You have the lower half of a freeze dryer's vacuum chamber, 300 a year. Work with it upside down: x and z from the chamber's axis, floor toward +z, y back from the cabinet's front.

The upper half, 384 mm wide inside, meets it at z 0. The floor's inner face is at z 182. A frame 368 mm wide, with 6 mm outer corners, stands on it. The door's gasket seals on the front edge, at y -17, along a 390 x 370 mm outline. The back plate closes y 430. Stiffening rings with 398 x 378 mm openings slide over the outside at y 1.5, 122, 226 and 330. An 8 mm drain tube enters the floor at x 120, y 410.

Outside is 0.1 MPa, inside vacuum. While stoppers are pressed, four 12 mm posts, at x ±144, y 43 and 338, also push the floor outward with up to 7.1 kN in all, centred at y 212. Meltwater with a little acetonitrile lies in it, and it's wiped with detergent.

Leaks start at seams, so this half is one laser-cut sheet with two folds. Its joint with the upper half runs along the side walls, away from the meltwater, and crosses the sealing edge at only two points. That edge is polished after welding.

Stainless 304 stands water, dilute acetonitrile and detergent, and welds well. At 6 mm, a wall without rings would see 0.1 x 390² / (2 x 6²) = 211 MPa, about the yield. With the rings, the highest stress is an estimated 111 MPa, at their outer edges, still to be tested. The outside is 396 mm wide, which leaves the rings 1 mm to slide on.

The posts need no thicker floor. The atmosphere pushes it inward with 0.1 x 384 x 447 = 17.2 kN, so for the rings their 7.1 kN is only a relief. The plate under each post does bend outward. The rear posts are nearer the load's centre and take (212 - 43) / (338 - 43) = 57% of it, 2.03 kN each on a 12 mm spot. Between the last ring and the back plate, 100 mm apart, and taken as merely resting on them, the plate sees at most 3 x 2030 / (2π x 6²) x (1.3 x ln(2 x 100 / (π x 6)) + 1) = 110 MPa, about half the yield. Under the front posts, with 1.52 kN each between rings 120.5 mm apart, the same sum gives 87 MPa.

The inner corners have a 12 mm radius, twice the thickness, which folds without trouble and still lets the frame stand flat beside the wall. The drain hole is 8.2 mm, a close fit for welding the tube flush.

The model, in OpenSCAD:

```openscad
// Lower shell.

$fn = 96;

ROOM_W = 384;
ROOM_H = 364;
ROOM_R = 12;
PLATE = 6;
RIM = -17;
BACK = 430;
WALL = ROOM_W / 2 + PLATE;
DRAIN = [-120, 275];
DRAIN_Y = 410;
eps = 0.01;

// An upright outline from y = bottom to y = top, with its two upper corners rounded.
module arch(half_width, bottom, top, radius) {
    hull() {
        translate([-half_width, bottom])
            square([2 * half_width, top - radius - bottom]);
        for (side = [-1, 1])
            translate([side * (half_width - radius), top - radius])
                circle(radius);
    }
}

// A bent plate, open at the bottom, that runs from BACK to RIM.
module shell() {
    translate([0, BACK, 0])
        rotate([90, 0, 0])
            linear_extrude(BACK - RIM)
                difference() {
                    arch(WALL, 0, ROOM_H / 2 + PLATE, ROOM_R + PLATE);
                    arch(WALL - PLATE, -eps, ROOM_H / 2, ROOM_R);
                }
}

difference() {
    shell();
    translate([-DRAIN[0], DRAIN_Y, ROOM_H / 2 - eps])
        cylinder(d = 8.2, h = PLATE + 2 * eps);  // drain
}
```
